Each of a hexacopter's four landing struts, 8 mm carbon tubes that may not be drilled, is held under the hub by a piece that also carries a corner of the battery tray; that makes 200 a year. Take as datum the point where the strut's axis crosses the tray's top face: the strut leans 24.5 degrees, its upper end tilts toward the hub and stands 62.7 mm up its axis, the tray is fixed by an M3 screw from below 37 mm inboard, and the hub's flat underside is 61.5 mm above, with M3 screws coming down 9.5 and 47.5 mm inboard. A landing pushes the strut's foot, 133 mm outboard, upward with 37.5 N; a side knock midway between two struts brings 25 N at 353 mm below the hub, 33 degrees out of the strut's plane; and the strut must be releasable.

Strut, tray and hub form a triangle, so the bracket is one: an 8 mm web with a window, a slanted socket along one side and a flange on top. I mill it from acetal, which is tough enough to flex at a slit again and again.

The socket is 14 mm across and drilled 8.05 mm to the strut's full depth. The strut stands on its floor, so landings don't rely on friction. A 1 mm slit through the lower beam and up the socket's flank lets one M3 cross screw pinch the tube. The inner post stays unslit and holds a threaded insert for the tray.

In the bracket's plane the knock gives 25 x 353 x cos 33° = 7.4 N m, or 195 N at screws 38 mm apart. Across it come 4.8 N m, or 300 N a screw at 8 mm from the flange's edge. Together they nearly use up one screw's 500 N, so this joint is to be tested.

The model, in FreeCAD:

```python
"""Leg bracket. The origin is where the strut leaves its foot; x points outward."""

import math

import FreeCAD as App
import Part
from FreeCAD import Vector

HUB_Z = 378  # the arms' axes above the floor
M3_HOLE = 3.2
THICK_T = 3  # of the lower plate and the tray, which carry legs and battery
CLAMP_H = 20
CLAMP_PLAY, SLIT_W = 0.05, 1
POCKET_DEPTH = 0.5
LOWER_Z = HUB_Z - CLAMP_H / 2 + POCKET_DEPTH - THICK_T
TRAY_TOP = 304
STRUT_D = 8
STRUT_L = 374
STRUT_LEAN = 24.5
FOAM_D = 25
TEE_FLOOR = 9  # from the skid's axis up to the strut's lower end, along the strut
LEAD_IN = 0.4
DRILL_POINT = 118
BRACKET_T, SOCKET_D, BRACKET_L, BRACKET_POST, BRACKET_BEAM, BRACKET_CORNER, BRACKET_BLEND = 8, 14, 41, 8, 11, 3.2, 2
WINDOW_AT = 7.2  # from the socket's axis
MOUTH_D = 10  # of the socket's lead-in
PINCH_AT = (-14.5, 5.5)
FOOT_SAW_D, FOOT_SAW_RUN, FOOT_SAW_Z = 32, (-12.5, -17.5), -3.7  # the slit runs through the whole beam
WINDOW_SAW_D, WINDOW_SAW_OFF, WINDOW_SAW_TOP = 14, 2.3, 30  # and up the socket's flank, sawn from the window
INSERT_D = 4
INSERT_HOLE = 8
TRAY_SCREW_AT, BRACKET_SCREWS = -37, (-47.5, -9.5)  # along the bracket
FLANGE_W, FLANGE_T, FLANGE_END = 16, 6, 5  # spreads a leg's moment over the lower plate

X, Y, Z = Vector(1, 0, 0), Vector(0, 1, 0), Vector(0, 0, 1)


def cos(degrees):
    return math.cos(math.radians(degrees))


def tan(degrees):
    return math.tan(math.radians(degrees))


BRACKET_H = LOWER_Z - TRAY_TOP
SKID_Z = FOAM_D / 2
STRUT_RUN = (TRAY_TOP - SKID_Z) / cos(STRUT_LEAN)  # from the tray to the skid's axis
SOCKET_DEPTH = TEE_FLOOR + STRUT_L - STRUT_RUN  # the strut reaches into the flange, and stands on the socket's floor


def prism(points, width):
    """A profile of (x, z) points, extruded along y to the width, centred on y = 0."""
    corners = [Vector(x, -width / 2, z) for x, z in points]
    return Part.Face(Part.makePolygon(corners + corners[:1])).extrude(Y * width)


def blind_hole(diameter, depth):
    """What a drill takes out below z = 0: the full diameter to that depth, and its point."""
    points = [Vector(0, 0, diameter), Vector(0, 0, -depth - point_length(diameter)),
              Vector(0, diameter / 2, -depth), Vector(0, diameter / 2, diameter)]
    return Part.Face(Part.makePolygon(points + points[:1])).revolve(Vector(), Z, 360)


def point_length(diameter):
    return diameter / 2 / tan(DRILL_POINT / 2)


def bracket_window():
    """The window through the bracket, with its corners rounded."""
    post, slope, edge = BRACKET_POST - BRACKET_L, tan(STRUT_LEAN), WINDOW_AT / cos(STRUT_LEAN)
    window = prism([(post, BRACKET_BEAM), (-edge - BRACKET_BEAM * slope, BRACKET_BEAM), (post, (-post - edge) / slope)],
                   2 * FLANGE_W)
    corners = [e for e in window.Edges if abs(e.CenterOfMass.y) < 0.01]
    return window.makeFillet(BRACKET_CORNER, corners)


def slit_paths():
    """The ways of the two saws' centres, as (x, z): along the foot; and in the window, along the beam and up the socket."""
    low, flank = BRACKET_BEAM + WINDOW_SAW_OFF, -(WINDOW_AT + WINDOW_SAW_OFF) / cos(STRUT_LEAN)
    return ([(x, FOOT_SAW_Z) for x in FOOT_SAW_RUN],
            [(BRACKET_POST - BRACKET_L + WINDOW_SAW_D / 2 + SLIT_W, low), *((flank - z * tan(STRUT_LEAN), z) for z in (low, WINDOW_SAW_TOP))])


def saw_cut(start, end, diameter):
    """What a saw takes out on its way between two centres, given as (x, z)."""
    start, end = (Vector(x, -SLIT_W / 2, z) for x, z in (start, end))
    along = (end - start).normalize() * (diameter / 2)
    side = along.cross(Y)
    outline = Part.Wire([
        Part.LineSegment(start + side, end + side).toShape(),
        Part.Arc(end + side, end + along, end - side).toShape(),
        Part.LineSegment(end - side, start - side).toShape(),
        Part.Arc(start - side, start - along, start + side).toShape(),
    ])
    return Part.Face(outline).extrude(Y * SLIT_W)


neck, (inner, outer) = BRACKET_H - FLANGE_T, BRACKET_SCREWS
flange_l = outer - inner + 2 * FLANGE_END

# the socket's seam lies inside the web
socket = Part.makeCylinder(SOCKET_D / 2, 4 * BRACKET_H, Vector(0, 0, -2 * BRACKET_H))
socket = socket.rotated(Vector(), Z, 180).rotated(Vector(), Y, -STRUT_LEAN)
socket = socket.common(Part.makeBox(4 * BRACKET_L, 2 * FLANGE_W, neck, Vector(-2 * BRACKET_L, -FLANGE_W, 0)))
web = prism([(-BRACKET_L, 0), (0, 0), (-neck * tan(STRUT_LEAN), neck), (-BRACKET_L, neck)], BRACKET_T)
flange = Part.makeBox(flange_l, 2 * FLANGE_W, FLANGE_T, Vector(inner - FLANGE_END, -FLANGE_W, neck))
bracket = web.fuse(socket).removeSplitter().fuse(flange).removeSplitter()

under_flange = [e for e in bracket.Edges
                if abs(e.CenterOfMass.z - neck) < 0.01
                and e.BoundBox.XMin > -BRACKET_L - 1 and e.BoundBox.XMax < outer]
along_socket = [e for e in bracket.Edges
                if abs(abs(e.CenterOfMass.y) - BRACKET_T / 2) < 0.01
                and abs(e.CenterOfMass.z - neck / 2) < 0.01 and e.CenterOfMass.x > -BRACKET_L + 1]
bracket = bracket.makeFillet(BRACKET_BLEND, under_flange + along_socket)
bracket = bracket.common(Part.makeBox(4 * BRACKET_L, FLANGE_W, BRACKET_H, Vector(-2 * BRACKET_L, -FLANGE_W / 2, 0)))

bracket = bracket.cut(bracket_window())
bore = blind_hole(STRUT_D + CLAMP_PLAY, SOCKET_DEPTH).rotated(Vector(), Y, 180 - STRUT_LEAN)
bracket = bracket.cut(bore)
bracket = bracket.cut(Part.makeCone(MOUTH_D / 2, 0, MOUTH_D / 2))

cuts = [saw_cut(start, end, saw)
        for path, saw in zip(slit_paths(), (FOOT_SAW_D, WINDOW_SAW_D))
        for start, end in zip(path, path[1:])]
bracket = bracket.cut(cuts[0].multiFuse(cuts[1:]).removeSplitter())

bracket = bracket.cut(Part.makeCylinder(M3_HOLE / 2, 2 * FLANGE_W, Vector(PINCH_AT[0], -FLANGE_W, PINCH_AT[1]), Y))
for x in (inner, outer):
    bracket = bracket.cut(Part.makeCylinder(M3_HOLE / 2, FLANGE_T, Vector(x, 0, neck)))
tray_screw = Vector(TRAY_SCREW_AT, 0, 0)
bracket = bracket.cut(Part.makeCylinder(INSERT_D / 2, INSERT_HOLE, tray_screw))
bracket = bracket.cut(Part.makeCone(INSERT_D / 2 + LEAD_IN, INSERT_D / 2, LEAD_IN, tray_screw))

result = bracket.removeSplitter()
Part.show(result)
```
